Please design the member that joins the wrist plate to the knuckle bar across the palm of a prosthetic hand. A thin frame joins them on the back of the hand, and it would bend when the fingers carry a load.

Both seats lie in one plane, the datum. Each has an M3 thread, 5 mm deep, and the two are 100 mm apart. Drive units come up to 0.5 mm below the plane. The cover's inside is 4.2 mm above it. At the wrist the cover's end wall stands 4.5 mm behind the thread, and from 1.2 mm above the plane it curves inward with a 3 mm radius; at the knuckles there are 5 mm ahead of it. There, a step also rises 4.3 mm to one side of the line between the threads. On the other side, 8 mm ahead of the wrist thread, the eye of a cover screw comes down to 3 mm above the plane and reaches to 2 mm from that line; the post under it stands 5.5 mm from the line.

With 100 N in the hooked fingers, this member is pulled with about 127 N. It comes off when a drive under it is changed. We need 25 a year, for dry indoor use.

A pull of 127 N between two threads needs little metal, so room and stiffness decide the shape. A flat bar, 8 mm wide and 2 mm thick, keeps 0.3 mm from the step, 1.5 mm from the post and 2.2 mm from the cover, but only 1 mm from the cover's screw eye.

It is milled from 7075 flat bar and faced to thickness. The ends are round about the screw holes, 108 mm overall, which leaves 0.5 mm to the cover's end wall at the wrist, and 0.4 mm at the bar's top edge, where the wall curves inward.

Both holes are countersunk for M3, so the heads take no height from the cover and centre the bar on its threads. The countersinks make the weakest section: of 16 mm², about 6.5 mm² remain, and the stress is 127 / 6.5 = 20 MPa. Between the holes the full section stretches by 127 x 100 / (16 x 71,000) = 0.01 mm, so the bar holds the two ends practically fixed. Two screws free it for service.

The model, in OpenSCAD:

```openscad
/* Tie bar. Joins wrist and knuckles on the palm side, so that a load in the fingers doesn't bend the frame.

X runs from the wrist to the fingers, Z out of the palm. The datum, the plane of both seats, is at z = 16.8; the threads are at x = 6 and x = 106, y = -7. */

$fn = 96;

CLEAR = 3.2;  // ISO 273, fine, for M3
SUNK_HEAD = 2.24;  // ISO 10642: head diameter over thread diameter
BAR_BACK = [107, 107, 103, 93];
WRIST_PLATE_X = 3.5;
WRIST_PLATE_T = 5;
TIE_Y = -7;
TIE_Z = 16.8;
TIE_W = 8;
TIE_T = 2;
TIE_SCREWS = [[WRIST_PLATE_X + WRIST_PLATE_T / 2, TIE_Y], [BAR_BACK[2] + 3, TIE_Y]];
eps = 0.01;


// A hole from the origin down, with a 45 degree lead-in for the screw's head.
module sunk_hole(size, depth, d = CLEAR) {
    lead = (SUNK_HEAD * size - d) / 2;
    translate([0, 0, -depth - eps])
        cylinder(h = depth + 2 * eps, d = d);
    translate([0, 0, -lead])
        cylinder(h = lead + eps, r1 = d / 2, r2 = d / 2 + lead + eps);
}


difference() {
    translate([0, 0, TIE_Z])
        linear_extrude(TIE_T)
            hull()
                for (at = TIE_SCREWS)
                    translate(at) circle(d = TIE_W);
    for (at = TIE_SCREWS)
        translate([at[0], at[1], TIE_Z + TIE_T])
            sunk_hole(3, TIE_T);
}
```
